Give our toy rover its face. This is the front layer of a two-layer mast on the deck. Take heights from the deck's top and widths from the mast's middle.

The layer behind is 3 mm thick, with a head 33 mm wide from 32 to 45 mm high, which should show as a border. A 3 mm gusset, 12 mm high, crosses both layers at the middle; it is notched from its top down to 6 mm. The deck is 3 mm thick and has a slot for this layer, 10.92 mm long and 2.96 mm wide, centred 1 mm to the left as seen from the front. A child pushes the mast in from above, without glue. Fingers will push the mast's top with 2 N, shared by both layers. 20,000 a year, dry use.

Laser-cut 3 mm plywood gives the outline and the face in one operation, with no printing. The head is 30 × 10 mm, centred 39 mm up, so the layer behind shows 1.5 mm at each side, 1 mm above and 2 mm below. Two 5 mm eyes, 19.5 mm apart, and a small oval nose are cut through; the rear layer closes them, and they read as dark recesses.

The stem is 10 mm wide and flares to 14 mm at the deck. With 1 N on this layer at the head's top, the bending just above the gusset, where the flare is still 11 mm wide, is 1 × 32 = 32 N mm on 16.5 mm³, about 2 MPa.

A 3 mm slot runs up from the foot to 6 mm above the deck and drops over the gusset. The 11 mm tab is offset by 1 mm to match its slot, and is slightly oversize so that it grips.

The part in FreeCAD (millimetres):

```python
"""Face plate."""

import math

import FreeCAD as App
import Part
from FreeCAD import Vector

PLY = 3  # basswood plywood, one sheet for every wooden piece; the slots follow the thickness of each batch
TAB_LEAD = 0.4  # the corners of tabs are cut back as a lead-in
STEM_W, MAST_FOOT_W, FLARE_H, FLARE_R = 10, 14, 16, 40
HEAD_Z = 39  # middle of the face, above the deck
FACE_W, FACE_H = 30, 10
EYE_D, EYE_PITCH = 5, 19.5
NOSE_W, NOSE_H, NOSE_DROP = 3.2, 2.2, 2
GUSSET_H = 12
MAST_TAB = 11
MAST_TAB_OFFSET = 1  # the two feet are staggered, so that the deck grips each on all four sides


def plain_tab(width, length=PLY):
    """A tab below y = 0."""
    half = [(width / 2, 0), (width / 2, TAB_LEAD - length), (width / 2 - TAB_LEAD, -length)]
    points = [Vector(x, y, 0) for x, y in half + [(-x, y) for x, y in half[::-1]]]
    return Part.Face(Part.makePolygon(points + points[:1])).extrude(Vector(0, 0, PLY))


def mast_plate(head_w, head_h, head_z, tab_x):
    """A head on a stem that flares to the deck at y = 0; the foot is halved over the gusset."""
    angle = math.atan2((MAST_FOOT_W - STEM_W) / 2, FLARE_H)
    centre = Vector(STEM_W / 2 + FLARE_R, FLARE_H + FLARE_R * math.tan(angle / 2), 0)
    low, middle, high = [
        centre - Vector(FLARE_R * math.cos(a), FLARE_R * math.sin(a), 0)
        for a in (angle, angle / 2, 0)
    ]
    flare = Part.Arc(low, middle, high).toShape()
    sides = Part.makePolygon([
        high,
        Vector(STEM_W / 2, head_z, 0),
        Vector(0, head_z, 0),
        Vector(0, 0, 0),
        Vector(MAST_FOOT_W / 2, 0, 0),
        low,
    ])
    half = Part.Face(Part.Wire([flare] + sides.Edges)).extrude(Vector(0, 0, PLY))
    other_half = half.mirror(Vector(0, 0, 0), Vector(1, 0, 0))

    head = Part.makeBox(head_w, head_h, PLY, Vector(-head_w / 2, head_z - head_h / 2, 0))
    tab = plain_tab(MAST_TAB).translated(Vector(tab_x, 0, 0))
    slot = Part.makeBox(PLY, PLY + GUSSET_H / 2, PLY, Vector(-PLY / 2, -PLY, 0))
    return half.multiFuse([other_half, head, tab]).cut(slot).removeSplitter()


plate = mast_plate(FACE_W, FACE_H, HEAD_Z, -MAST_TAB_OFFSET)
for x in (-EYE_PITCH / 2, EYE_PITCH / 2):
    plate = plate.cut(Part.makeCylinder(EYE_D / 2, PLY, Vector(x, HEAD_Z, 0)))
nose = Part.Ellipse(Vector(0, HEAD_Z - NOSE_DROP, 0), NOSE_W / 2, NOSE_H / 2).toShape()
plate = plate.cut(Part.Face(Part.Wire([nose])).extrude(Vector(0, 0, PLY)))

result = plate
Part.show(result)
```
